On the end of a vacuum tube, a small ring-shaped part has to press a sealing edge into a CF40 copper gasket, 48.15 mm across and 2 mm thick. Taking the plane where the two flanges meet as datum, the edge's tip lies on 41.9 mm diameter, 0.65 mm behind, with a flank falling outward at 20 degrees; the tube, stainless 304, 42 mm outside and 38.4 mm in bore, ends 5.5 mm behind. A separate bolt ring surrounds the part with a 48.3 mm pocket, turns on it by hand, and pushes it forward with 46 kN through a flat floor 7.5 mm behind the datum, which starts at 42.4 mm diameter. The joint to the tube must be tight at 1e-12 mbar, leave no crevice on the vacuum side and survive baking at 300 °C. Yearly need: 300.

The 46 kN must pass through a narrow back face, so I keep that face as wide as the pocket allows. The outside is 48.2 mm, which leaves 0.1 mm of play for turning, and its rear edge is broken by only 0.15 mm. The seat then runs from 42.4 to 47.9 mm: 390 mm², bearing 118 MPa. Stainless 304 bar of 170 HB or more carries that cold and fuses with the tube.

The tube enters a 42.1 mm socket 2 mm deep and is welded from inside. The mouth is 40.5 mm wide to 3.5 mm deep, then slopes to 38.4 mm at 5 mm. This lip gives the weld its metal, since no filler is used.

The part is turned from bar, socket side first. The edge comes last, in soft jaws, with a light pass. Its flank runs out freely to the rim, so an ordinary tool reaches it. The weld's centre is about 5 mm from the tip, so the edge must be measured after welding.

The model, in build123d:

```python
"""Knife-edge insert. The CF40 knife edge; z = 0 is the face of the seated bolt ring."""

from math import radians, tan
from types import SimpleNamespace
from build123d import *

CF40 = SimpleNamespace(d=70, thick=12.7, holes=6, hole=6.7, circle=58.7, wall=48.3, tip=41.9,
                       rim_chamfer=0.5, hole_chamfer=0.2)
TIP_DEPTH = 0.65  # knife tip under the face
FLOOR_DEPTH = 1.2  # floor inside the knife edge
FLANK_ANGLE = 20  # sealing flank; the inner flank stands square to it
FLANK_SLOPE = tan(radians(FLANK_ANGLE))
INNER_FLANK = (FLOOR_DEPTH - TIP_DEPTH) * FLANK_SLOPE  # its radial width
FINE_EDGE = 0.2  # broken edges beside the gasket
SEAT_EDGE = 0.1  # small, to keep the seat between ring and insert wide
CORNER_EDGE = 0.15  # clears the tool's radius in a socket or pocket
PIPE_D, PIPE_WALL = 42.4, 2  # the tube's stock
TUBE_D = 42  # turned true from end to end, so that the ring's bore can be close
TUBE_BORE = PIPE_D - 2 * PIPE_WALL
SOCKET_D = TUBE_D + 0.1  # stays open to the air, so that it traps no gas
THROAT_D, THROAT_DEPTH = 40.5, 3.5  # mouth of the insert; behind it the weld lip slopes in to the tube's bore
LIP_DEPTH = 5  # face to the end of that slope
SMALL_LAND = 5.5  # face to tube shoulder, the middle of the weld
INSERT_D = CF40.wall - 0.1  # free in the ring's pocket; the weld draws it smaller
POCKET_DEPTH = 7.5  # leaves the ring's lip about as strong as the insert


def flank_z(cf, d):
    """Height of the sealing flank at diameter d."""
    return -TIP_DEPTH - (d - cf.tip) / 2 * FLANK_SLOPE


def circles(part, d):
    """The round edges of diameter d, from back to front."""
    round_edges = part.edges().filter_by(GeomType.CIRCLE)
    return round_edges.filter_by(lambda e: abs(2 * e.radius - d) < 0.01).sort_by(Axis.Z)


def gasket_recess(cf, depth=None):
    """The room in front of a knife edge, out to the wall that centres the gasket."""
    with BuildPart() as recess:
        with BuildSketch(Plane.XZ):
            Polygon((0, 0), (0, -FLOOR_DEPTH), (cf.tip / 2 - INNER_FLANK, -FLOOR_DEPTH),
                    (cf.tip / 2, -TIP_DEPTH), (cf.wall / 2, flank_z(cf, cf.wall)), (cf.wall / 2, 0),
                    align=None)
            if depth:
                Rectangle(cf.d, 2 * depth, mode=Mode.INTERSECT)
        revolve(axis=Axis.Z)
    return recess.part


with BuildPart() as insert:
    with BuildSketch():
        Circle(INSERT_D / 2)
    extrude(amount=-POCKET_DEPTH)
    add(gasket_recess(CF40), mode=Mode.SUBTRACT)
    Hole(TUBE_BORE / 2)
    with BuildSketch(Plane.XZ):  # throat and weld lip
        Polygon((0, 0), (0, -LIP_DEPTH), (TUBE_BORE / 2, -LIP_DEPTH), (THROAT_D / 2, -THROAT_DEPTH),
                (THROAT_D / 2, 0), align=None)
    revolve(axis=Axis.Z, mode=Mode.SUBTRACT)
    with BuildSketch(Plane.XY.offset(-SMALL_LAND)):  # tube socket
        Circle(SOCKET_D / 2)
    extrude(amount=-POCKET_DEPTH, mode=Mode.SUBTRACT)
    chamfer(circles(insert, INSERT_D)[0], CORNER_EDGE)
    chamfer(circles(insert, SOCKET_D)[0], SEAT_EDGE)
    chamfer(circles(insert, THROAT_D)[-1], FINE_EDGE)

result = insert.part
```
